Design the main side rail of a tracked carrier's frame. Measure x from its rear end and z from its underside.

- Cross members 76 mm deep meet its inner face at x 68, 391 and 615. Outriggers 76 mm deep leave its outer face at x 162 and 550.
- Its last support is a 38 mm post underneath, at x 1,267. The rail runs on to x 1,641, where a plug closes it. The rear end stays open, within reach of hands.
- From x 725 forward, its top carries a roller track 19 mm wide.
- Two vertical M10 bolts pass at x 23 and 113, and three crosswise M8 bolts at x 752, 822 and 866, z 46. They run in welded sleeves, 16 and 14 mm outside.
- Each outrigger's far flange has four M8 socket screws, ±32 by ±24 mm about its centre. Their key comes from inside the frame.

Worst load, when the lift stalls: 4.5 kN down, 530 mm ahead of the last support. That is 156 mm beyond the rail's end: the lift reaches out from a carriage, whose rollers run between this rail and one above, joined to it at both ends of the track. Outdoor use; ten a year.

The overhang in front governs: 4.5 kN × 530 mm = 2.4 kN m. A standard S355 box, 38.1 wide, 76.2 deep and 3 thick, has a modulus of about 11.9 cm³. It sees 200 MPa, a little over half of its yield. It is as deep as the cross members and outriggers, so their welds reach its full side.

The rail is sawn to 1,641 and drilled. The bolt holes are 16.3 and 14.3, which gives the sleeves 0.3 to slip in before welding. Without sleeves, tight bolts would draw the 3 mm walls together.

Eight 10 mm holes go through both walls, in line with the flange screws. A long key passes through them and beside the outriggers. All the holes lie behind the last support, clear of the most stressed section.

Only the open rear end is filed, by 0.3. The front is closed by its plug. The rail is painted after welding.

The model, in build123d:

```python
"""Lower rail. x runs from its rear end, and z from its mid-height, 38.1 above the underside.
Places in the constants are the machine's, where the rear end is at x -360 and the underside at z 198."""

from build123d import *

CLEAR = {3: 3.4, 4: 4.5, 5: 5.5, 6: 6.6, 8: 9, 10: 11, 12: 13}  # clearance holes for metric screws


def plus(a, b):
    return a[0] + b[0], a[1] + b[1]


def grid(x, y):
    return [(i * x / 2, j * y / 2) for i in (-1, 1) for j in (-1, 1)]


TUBE = 38.1
DEEP = 76.2
WALL = 3
WELD_GAP = 0.3  # on a hole that takes a welded piece
EDGE_BREAK = 0.3  # cut edges that a hand meets are chamfered so much; small pieces are tumbled
RAIL_TAIL = -360
RAIL_FRONT = 1281
RAIL_BOTTOM = 198
RAIL_Z = RAIL_BOTTOM + DEEP / 2
CROSS_X = (-292, 31, 255)
OUTRIGGER_X, OUTRIGGER_SCREWS = (-198, 190), grid(64, 48)
FLANGE_SCREWS, KEY_HOLE = [plus((x, RAIL_Z), p) for x in OUTRIGGER_X for p in OUTRIGGER_SCREWS], 10  # the key reaches them through holes in the rail
CRUSH_WALL = 2.5  # of the sleeves that take bolts through the rails
HANDRAIL_X = CROSS_X[0]
FOOT_BOLTS = (-45, 45)
HOLD_FOOT_BOLTS = [(x, 244) for x in (392, 462, 506)]
LOW = (Align.CENTER, Align.CENTER, Align.MIN)


def rod(start, along, diameter, length, mode=Mode.ADD):
    with Locations(Plane(origin=start, z_dir=along).location):
        Cylinder(diameter / 2, length, align=LOW, mode=mode)


def bore(start, along, diameter, length):
    rod(start, along, diameter, length, Mode.SUBTRACT)


def tube(w, h, length, wall=WALL):
    """Box section along x from 0: w across, h high."""
    with BuildPart() as part:
        with BuildSketch(Plane.YZ):
            RectangleRounded(w, h, wall + 2)
            RectangleRounded(w - 2 * wall, h - 2 * wall, 2, mode=Mode.SUBTRACT)
        extrude(amount=length)
    return part.part


def dressed(section, *ends):
    """A sawn section whose open ends, the first (0) or the last (-1) along x, are filed by hand."""
    with BuildPart() as part:
        add(section)
        for end in ends:
            chamfer(part.faces().sort_by(Axis.X)[end].edges(), EDGE_BREAK)
    return part.part


LOWER_RAIL = dict(w=TUBE, h=DEEP, length=RAIL_FRONT - RAIL_TAIL)

with BuildPart() as rail:
    add(dressed(tube(**LOWER_RAIL), 0))
    for x in FOOT_BOLTS:
        bore((HANDRAIL_X + x - RAIL_TAIL, 0, DEEP / 2), (0, 0, -1), CLEAR[10] + 2 * CRUSH_WALL + WELD_GAP, DEEP)
    for x, z in HOLD_FOOT_BOLTS:
        bore((x - RAIL_TAIL, -TUBE / 2, z - RAIL_Z), (0, 1, 0), CLEAR[8] + 2 * CRUSH_WALL + WELD_GAP, TUBE)
    for x, z in FLANGE_SCREWS:
        bore((x - RAIL_TAIL, -TUBE / 2, z - RAIL_Z), (0, 1, 0), KEY_HOLE, TUBE)

result = rail.part
```
